A dial gauge sits in an oven's control panel with its bezel against the front. Something behind must pull it tight and let it be changed with hand tools. The datum is the gauge's axis and the flat back of its case.

- The case is 63 mm across, in a 64 mm panel hole. The bezel is 75 mm across.
- The panel's rear face lies 24.5 mm forward of the case back.
- Two M4 studs, 22 mm either side of the axis, stand 12 mm out of the case back and take nuts.
- Between them a 14 mm square pressure socket leaves the case on the axis.
- Pipe fittings to one side begin 30 mm above and below the axis.
- Gauge and connector weigh about 0.2 kg. Allow 10 g for knocks in transport.
- Dry, indoors, behind covers.
- 500 a year.

The nuts can only pull the gauge rearward, so the clamp has to push forward on the panel. A U does this: its base crosses behind the case and its two legs stand on the panel.

It is laser cut and bent from 1.5 mm galvanised sheet, which needs no further finish inside the covers. The legs are 69 mm apart inside. They clear the case by 3 mm and land 2.5 mm outside the hole's edge, opposite the bezel, so the panel is squeezed and not bent.

The legs are 25.5 mm long inside, 1 mm more than the distance to the panel, so that the base stands 1 mm off the case and the nuts can draw the bezel tight. They must not come out short, or the base would land on the case first and leave the bezel loose. Legs of exactly 24.5 mm would have nothing to spare: the base would already touch the case, so the nuts couldn't load the bezel, and a leg bent 0.2 mm short would leave it 0.2 mm loose.

A 21 mm hole passes the socket, which is 19.8 mm across corners. It leaves 9 mm of the 30 mm width. A 10 g knock puts 10 N on each stud, 13 mm from the leg: 10 x 13.25 / (9 x 1.5² / 6) = 39 MPa, which is safe. As the base stands off the case, the nuts bend it too: 30 N on each stud, three times the knock, makes 118 MPa, which the sheet bears. Fingers alone give more: 0.1 Nm on an M4 nut pulls 100 / (0.2 x 4) = 125 N, which makes 491 MPa and bends the base for good. So the nuts must be set by angle: run both up until they just touch, then turn each by one flat. That moves it 0.7 / 6 = 0.12 mm, which is what the base gives at the studs under about 30 N. So light a pull won't keep a plain nut from turning, so each needs a drop of medium thread lock, which a spanner still undoes. A hard pull would bend the base down onto the case.

CAD program (OpenSCAD, mm):

```openscad
// Gauge clamp. A U behind the gauge, whose legs bear on the panel.

$fn = 96;
eps = 0.01;

SIDES = [-1, 1];
CLEAR_4 = 4.5;
PANEL_T = 1.5;
GAUGE_D = 63;
GAUGE_DEPTH = 26;
GAUGE_STUD_PITCH = 44;
CLAMP_T = 1.5;
CLAMP_W = 30;
CLAMP_GAP = 1;  // between the case back, z = 0, and the base, so that the nuts can pull
BEND_R = CLAMP_T;  // inside the bends

half = GAUGE_D / 2 + 3;
legs = GAUGE_DEPTH - PANEL_T + CLAMP_GAP;

// A hole down through the web of the clamp.
module hole(d) {
    translate([0, 0, -CLAMP_T - eps])
        cylinder(d = d, h = CLAMP_T + 2 * eps);
}

// The space between the legs, grown by t at the sides and the bottom.
module bay(t, top) {
    hull() {
        for (s = SIDES)
            translate([s * (half - BEND_R), BEND_R])
                circle(r = BEND_R + t);
        translate([-half - t, BEND_R])
            square([2 * (half + t), top - BEND_R]);
    }
}

// The section of a sheet with square bends.
module folded() {
    difference() {
        bay(CLAMP_T, legs);
        bay(0, legs + eps);
    }
}

translate([0, 0, -CLAMP_GAP]) difference() {
    rotate([90, 0, 0])
        linear_extrude(height = CLAMP_W, center = true)
            folded();
    hole(21);
    for (s = SIDES)
        translate([s * GAUGE_STUD_PITCH / 2, 0, 0])
            hole(CLEAR_4);
}
```
